A scrubber's dirty-water tank is emptied of air by a blower under its floor. Design the pipe that brings the air down through the water. Heights are from the floor's underside.

- The tank is HDPE with an 8 mm floor; the blower's 44 mm inlet lies directly below.
- A bought float valve goes on top. Its socket is 50.2 mm in bore and 20 deep, with two opposite snap pips of 5.8 mm diameter, 14 mm below the pipe's end.
- The float shuts when water stands 35 mm below the pipe's end. That must not happen below a water height of 230 mm.
- The valve rises 70 mm above the pipe, and the roof is at 387.
- Air comes in through a 38 mm hose.
- No water may leak into the blower; 300 a year.

The float sets the length. For 230 mm of water the pipe must reach at least 265, and the roof allows 297, since the valve has to rise 20 mm to come off the pipe. I choose 273 mm, which lets the water rise to 238 and leaves 44 mm over the valve.

The pipe is plain HDPE tube, 50 × 3 mm, sawn to length. It fits the valve's socket, and being the tank's own material it can be welded into the floor, which seals it for good. Its 44 mm bore matches the blower's inlet and has a third more area than the 38 mm hose, so it doesn't throttle the air.

One 6 mm drilling through both walls, 14 mm below the top, takes the valve's two pips. The valve then snaps on and comes off for rinsing without tools.

CAD program (CadQuery, mm):

```python
"""Standpipe."""

import cadquery as cq

TANK_SEAT = 712
STANDPIPE_D = 50
STANDPIPE_TOP = 985
CATCH_HOLE = 6
CATCH_DROP = 14
PIPE_WALL = 3

length = STANDPIPE_TOP - TANK_SEAT
pipe = (
    cq.Workplane("XY")
    .circle(STANDPIPE_D / 2)
    .circle(STANDPIPE_D / 2 - PIPE_WALL)
    .extrude(length)
)
catch_hole = (
    cq.Workplane("XZ")
    .center(0, length - CATCH_DROP)
    .circle(CATCH_HOLE / 2)
    .extrude(STANDPIPE_D, both=True)
)

result = pipe.cut(catch_hole)
```
